- Fold-out support of a hand truck, for bulky, light cartons. It swings from upright to forward, about 90°.
- Datum: the pivot line, 27 mm above the floor, and the truck's middle.
- Pivots: a 12 mm steel sleeve each side. Saddles cupped for a 27 mm round grip this part between 73.5 and 100.5 mm from the middle. Behind and below each pivot there is room within a 19 mm radius.
- Upright, it rests on braces whose faces lie 13.5 mm behind the pivot line, centred 301 and 537 mm above it.
- Lowered, it rests on a plate 17 mm below the pivot line, flat to 188 mm ahead.
- It must reach at least 580 mm ahead.
- Load: 1,330 N spread along it.
- The pivots hold at least 3 N m against its weight.
- 8,000 a year, outdoors.

Two legs and a front bar can be one piece: a U of 27 × 3 mm tube in 6061-T6. The legs' axes lie 87 mm from the middle, so a single half-circle of that radius, 3.2 tube diameters, joins them.

The U reaches 637.5 mm ahead of the pivot. Lowered, its legs overhang the plate by 449 mm. Each carries 1.02 N/mm there, so the moment is 1.02 × 449² / 2 = 103 N m. On a modulus of 1,225 mm³ that is 84 MPa, against a yield of 240 MPa.

The tube weighs 0.84 kg with its centre 328 mm from the pivot: 2.7 N m, less than the pivots hold.

The 12.2 mm pivot holes are drilled through both legs in one jig, so they line up. Each leg ends 12.5 mm past the pivot line, and its corner swings at 18.4 mm, inside the room given.

CAD program (CadQuery, mm):

```python
"""Extension."""

import cadquery as cq

EDGE_R = 0.5
TUBE_D, TUBE_WALL, BEND_R = 27, 3, 87  # one tube and one former for handles and extension
EXTENSION_L, PIVOT_TAIL = 650, 12.5
PIVOT_HOLE = 12.2
LEG_X = BEND_R + TUBE_D / 2

knee = EXTENSION_L - PIVOT_TAIL - LEG_X
path = (
    cq.Workplane("XZ")
    .moveTo(-BEND_R, -PIVOT_TAIL)
    .lineTo(-BEND_R, knee)
    .threePointArc((0, knee + BEND_R), (BEND_R, knee))
    .lineTo(BEND_R, -PIVOT_TAIL)
)
pivot = cq.Workplane("YZ").circle(PIVOT_HOLE / 2).extrude(2 * LEG_X, both=True)

extension = (
    cq.Workplane("XY", origin=(-BEND_R, 0, -PIVOT_TAIL))
    .circle(TUBE_D / 2)
    .circle(TUBE_D / 2 - TUBE_WALL)
    .sweep(path)
    .faces("<Z")
    .edges(cq.selectors.RadiusNthSelector(-1))
    .chamfer(EDGE_R)
    .cut(pivot)
)

result = extension
```
